A finger button in the deck of a robot vacuum passes the press on to a small switch below. Heights are in mm from the deck's surface, on the button's axis.

1. It stands in a Ø17.3 hole in the cover, from -4 to -2. The glossy plate glued on top has a Ø18.6 hole, from -2 to 0.
2. The switch's plunger is Ø3.5 with its top at -5.7. It works at about 2 N and moves 0.3.
3. The switch's 6 × 6 body reaches up to -6.5, its circuit board to -10.
4. The button goes in from below, before the board, and must not come out upward.
5. Heights in this stack scatter by a few tenths; the switch must never be held pressed.
6. It is touched daily and wiped with household cleaners.
7. 120,000 are needed a year.

The button has to fill its hole, stay in it and never preload the switch. It is moulded in ABS, which fills these thin walls and withstands household cleaners. PC is tougher but misses point 6: cleaners with ammonia or alkali attack it and can craze the face.

- At Ø17 it has 0.15 mm of clearance all round in the cover, which guides it. The plate's wider hole stays clear.
- A Ø20 flange, 1.2 thick, keeps it from coming out. It lies 0.4 below the cover, and this float takes up the scatter in height.
- A central stem, Ø2.8 at its tip, ends at -5.7, just on the plunger.
- The top is 1.6 thick and the skirt about 1.4, so the visible face has no thick rim behind it. The face stands 0.2 proud, with a 0.6 edge radius, so a finger finds it.
- The gate sits on the flange, out of sight.

The model, in build123d:

```python
"""Button, moulded in ABS, upright on the z axis. The deck's surface, from which the brief measures, lies at z = 80."""

from build123d import *

WALL = 2
THIN_WALL = 1.6
DECK_Z = 80
COVER_Z = DECK_Z - WALL
CEILING_Z = COVER_Z - WALL
BUTTON_D = 17
SMALL_BOARD_T = 1.2
KEY_BOARD_Z = 68.8
KEY_H = 4.3
BUTTON_FLANGE_Z = CEILING_Z - 0.4


def polygon(*corners):
    """A corner is (x, y), or (x, y, r) if it is rounded."""
    with BuildSketch() as outline:
        with BuildLine():
            Polyline(*[corner[:2] for corner in corners], close=True)
        make_face()
        for x, y, r in [corner for corner in corners if len(corner) == 3 and corner[2]]:
            fillet(outline.vertices().sort_by_distance((x, y))[0], r)
    return outline.sketch


def revolved(*corners, at=((0, 0),)):
    """The profile (r, z), revolved about an upright axis at each of the points."""
    with BuildPart() as feature:
        revolve(Plane.XZ * polygon(*corners), Axis.Z)
    return Part([Pos(point) * feature.part.solid() for point in at])


r, top, flange, stem = BUTTON_D / 2, DECK_Z + 0.2, BUTTON_FLANGE_Z, KEY_BOARD_Z + SMALL_BOARD_T + KEY_H
with BuildPart() as button:
    add(revolved((0, top), (r - 0.05, top, 0.6), (r, flange), (r + 1.5, flange), (r + 1.5, flange - 1.2), (r - 1.4, flange - 1.2),
                 (r - 1.5, top - THIN_WALL), (1.5, top - THIN_WALL), (1.4, stem), (0, stem)))

result = button.part
```
